Six posts hold the upper deck of a small quadcopter 20 mm above its main deck. An M3 screw enters each end on the post's axis, up to 7 mm deep from below and 6.5 mm from above. At the tail, a plastic mount with 6.2 mm bores slides over two of the posts, so none may be thicker than 6 mm. Battery and camera press on the upper deck with 35 N together at full thrust, shared with two further posts at the nose. The posts stand in the open, outdoors, and every gram counts. The yearly need is 54.

A round post with a thread at each end is plain bar work, so it is turned and tapped from 7075-T6 and anodised.

The ends are 6 mm across, which fills the tail mount's bores with 0.2 mm of clearance and gives the decks a broad seat. The threads are 8 mm deep, 1 mm more than the longest screw reaches. A 2.5 mm hole runs right through, so one drilling serves both threads and removes metal from the middle.

From 5.5 mm inside each end, round the last 2.5 mm of the thread, the post tapers to a 5 mm waist for a little less weight. That section is π/4 x (5² - 2.5²) = 14.7 mm². Even if one post took the whole 35 N, it would see 2.4 MPa, so screw tightening and crashes load it more than flight does. The edges at both ends are broken by 0.3 mm. The post is symmetrical and can't be fitted upside down.

The part in build123d (millimetres):

```python
"""Standoff."""

from build123d import *

STANDOFF_L = 20
STANDOFF_D = 6
STANDOFF_WAIST = 5
STANDOFF_END = 5.5
STANDOFF_TAPER = 3.5
STANDOFF_THREAD = 8
M3_CORE = 2.5
EDGE_BREAK = 0.3
UP = (Align.CENTER, Align.CENTER, Align.MIN)


def spun(points):
    """A half section (radius, height) to revolve about z."""
    with BuildSketch(Plane.XZ, mode=Mode.PRIVATE) as sketch:
        Polygon(*points, align=None)
    return sketch.sketch


def standoff_side(length):
    r, waist = STANDOFF_D / 2, STANDOFF_WAIST / 2
    half = [(r - EDGE_BREAK, 0), (r, EDGE_BREAK), (r, STANDOFF_END), (waist, STANDOFF_END + STANDOFF_TAPER)]
    return half + [(x, length - z) for x, z in reversed(half)]


length = STANDOFF_L

with BuildPart() as post:
    revolve(spun([(0, 0), *standoff_side(length), (0, length)]), Axis.Z)
    Hole(M3_CORE / 2)
    with Locations((0, 0, 0), (0, 0, length - STANDOFF_THREAD)):
        Cylinder(1.5, STANDOFF_THREAD, align=UP, mode=Mode.SUBTRACT)

result = post.part
```
